When the lid of a parts washer is shut, the wash brush stored inside it lies level. A clip holds one end. This part carries the other end, so that the brush doesn't drop into the basin.

- Mounting: the flat face of a 1.2 mm steel sheet, which stands upright when the lid is shut.
- Brush: here a smooth metal ferrule, 32 mm in diameter and 32 mm long. Its axis is level, parallel to the sheet and 24 mm from it.
- The ferrule must not roll off on the side away from the sheet.
- The brush comes out by hand with the lid open, tilted about the clip, without catching.
- Load: 2 N at rest, perhaps 20 N if the lid is dropped.
- Wet with cleaner; no sharp edges towards the hand.
- 3,000 a year.

A small U of sheet steel is enough: DC01, 1.2 mm thick and 12 mm wide, laser cut and bent twice with an inside radius of one thickness.

One leg, 16 mm high, lies flat on the sheet for welding. The base reaches 44 mm out and passes directly under the ferrule, 16 mm below its axis. The other leg is the lip that stops the ferrule from rolling off. It stands 44 − 1.2 − 24 − 16 = 2.8 mm clear of the ferrule, so the brush goes in without aiming.

The lip ends about 1 mm below the ferrule's axis. That is high enough to hold the ferrule and low enough for it to tilt out.

If the lid is dropped, 20 N acts 24 mm from the sheet: 20 x 24 / (12 x 1.2² / 6) = 167 MPa, near the yield of this soft steel, so a hard drop may bend the strap slightly. The edges are tumbled before welding and powder coating.

The model, in FreeCAD:

```python
"""Brush strap."""

import FreeCAD as App
import Part
from FreeCAD import Vector

STRAP_T, STRAP_W, STRAP_L, STRAP_FOOT = 1.2, 12, 44, 16


def rounded_block(length, height, y, z, radius):
    """Block across the strap's width, its two bottom edges along x rounded."""
    block = Part.makeBox(STRAP_W, length, height, Vector(-STRAP_W / 2, y, z))
    edges = [e for e in block.Edges
             if abs(e.CenterOfMass.x) < 1e-6 and abs(e.CenterOfMass.z - z) < 1e-6]
    return block.makeFillet(radius, edges)


# inside radius STRAP_T, outside radius 2 * STRAP_T
outside = rounded_block(STRAP_L, STRAP_FOOT, 0, 0, 2 * STRAP_T)
inside = rounded_block(STRAP_L - 2 * STRAP_T, STRAP_FOOT, STRAP_T, STRAP_T, STRAP_T)

result = outside.cut(inside)
Part.show(result)
```
